Between a robot's shoulder plate and its strain wave reducer sits one fixed part, which also closes the grease space. Heights are from the floor of the plate's recess, in mm.
- Below: a recess 108 across and 3 deep. Eight M4 screws come up through the plate on a 98 circle, first at 22.5°, reaching 11.5 in.
- Above: the reducer's fixed ring, 85 across, seats at height 15 and needs a pilot 3 deep. It has sixteen M4 threads, 12 deep, on a 77 circle, first at 11.25°.
- Inside: a 35 mm hub turns at up to 2,625 rpm and needs a 35 x 52 x 7 lip seal at the bottom.
- An O-ring of 66 x 1.5 seals the reducer's face.
- Grease must be changed from outside without dismantling.
- A ring that turns with the arm passes at height 19.
- A fixed stop block stands round the part from radius 55, at heights 3 to 15, over 80° to each side of 0°.
- Load: 110 N m of torque or 430 N m of tilt, both momentary.
- 400 a year.

Everything here is concentric, so it is turned from 6061-T6 bar, then drilled, and painted black.

The outside is 107.9 mm for the 108 recess. The total height is 18: 15 to the reducer's seat, plus a 3 mm pilot wall, which stays 1 mm below the moving ring. The bore steps from 52 for the seal to 48, which gives the seal a shoulder, and then to 85 for the reducer.

The sixteen reducer screws enter from below. Their heads sink 9 mm, leaving 6 mm of metal under them, and M4 x 16 screws then reach 10 mm into the reducer. At 110 N m each carries 110 / 0.0385 / 16 = 179 N, easily held by friction. The O-ring groove lies inside that screw circle, so grease cannot creep out along the threads.

Four radial ports at height 10 enter the bore just above the seal. Their outer 8 mm is tapped M5 for plugs, and they pass between the screw heads. The port at 0° faces the stop block, 1 mm away, and stays plugged; grease is changed through the other three.

CAD program (CadQuery, mm):

```python
"""Adapter ring."""

import cadquery as cq

LEAD_IN = 0.5
TAP_DRILL = {3: 2.5, 4: 3.3, 5: 4.2, 10: 8.5, 12: 10.5}
CLEAR = {3: 3.4, 4: 4.5, 5: 5.5, 10: 11}
COUNTERBORE = {3: 6, 4: 8, 5: 10, 10: 17}
O_RING_CORD, GROOVE_W, GROOVE_DEPTH = 1.5, 2.5, 1.15
SIZE_25 = dict(spline=85, spline_circle=77, seal=52, spline_o_ring=66)
SPLINE_SCREWS = 16
SEAL_W = 7
SUPPORT_SCREWS = 8
SUPPORT_START = 22.5
ADAPTER_D, ADAPTER_PLAY, ADAPTER_H, ADAPTER_SUNK, ADAPTER_CIRCLE, ADAPTER_BORE = 108, 0.1, 18, 3, 98, 48
ADAPTER_SEAT = 9  # under the heads of the spline screws
PORTS, PORT_Z, PORT_THREAD = 4, 10, 8  # plugged grease ports


def groove_radius(o_ring):
    return (o_ring + O_RING_CORD) / 2


outer_r = (ADAPTER_D - ADAPTER_PLAY) / 2
seal_r = SIZE_25["seal"] / 2
bore_r = ADAPTER_BORE / 2
spline_r = SIZE_25["spline"] / 2
spline_face = ADAPTER_H - ADAPTER_SUNK

# The half section, as (radius, z), to revolve.
ADAPTER_TURNED = [
    (outer_r - LEAD_IN, 0),
    (outer_r, LEAD_IN),
    (outer_r, ADAPTER_H - LEAD_IN),
    (outer_r - LEAD_IN, ADAPTER_H),
    (spline_r + LEAD_IN, ADAPTER_H),
    (spline_r, ADAPTER_H - LEAD_IN),
    (spline_r, spline_face),
    (bore_r + LEAD_IN, spline_face),
    (bore_r, spline_face - LEAD_IN),
    (bore_r, SEAL_W + LEAD_IN),
    (bore_r + LEAD_IN, SEAL_W),
    (seal_r, SEAL_W),
    (seal_r, LEAD_IN),
    (seal_r + LEAD_IN, 0),
]

ring = (
    cq.Workplane("XZ")
    .polyline(ADAPTER_TURNED)
    .close()
    .revolve(360, (0, 0, 0), (0, 1, 0))
    .faces("<Z")
    .workplane(origin=(0, 0, 0))
    .polarArray(SIZE_25["spline_circle"] / 2, 180 / SPLINE_SCREWS, 360, SPLINE_SCREWS)
    .cboreHole(CLEAR[4], COUNTERBORE[4], ADAPTER_SEAT)
    .faces("<Z")
    .workplane(origin=(0, 0, 0))
    .polarArray(ADAPTER_CIRCLE / 2, SUPPORT_START, 360, SUPPORT_SCREWS)
    .hole(4)
)

o_ring_groove = (
    cq.Workplane("XY", origin=(0, 0, spline_face))
    .circle(groove_radius(SIZE_25["spline_o_ring"]) + GROOVE_W / 2)
    .circle(groove_radius(SIZE_25["spline_o_ring"]) - GROOVE_W / 2)
    .extrude(-GROOVE_DEPTH)
)
ring = ring.cut(o_ring_groove)

port = (
    cq.Workplane("YZ", origin=(0, 0, PORT_Z))
    .circle(TAP_DRILL[5] / 2)
    .extrude(ADAPTER_D / 2)
    .union(
        cq.Workplane("YZ", origin=(ADAPTER_D / 2 - PORT_THREAD, 0, PORT_Z))
        .circle(5 / 2)
        .extrude(PORT_THREAD)
    )
)
for k in range(PORTS):
    ring = ring.cut(port.rotate((0, 0, 0), (0, 0, 1), k * 360 / PORTS))

result = ring
```
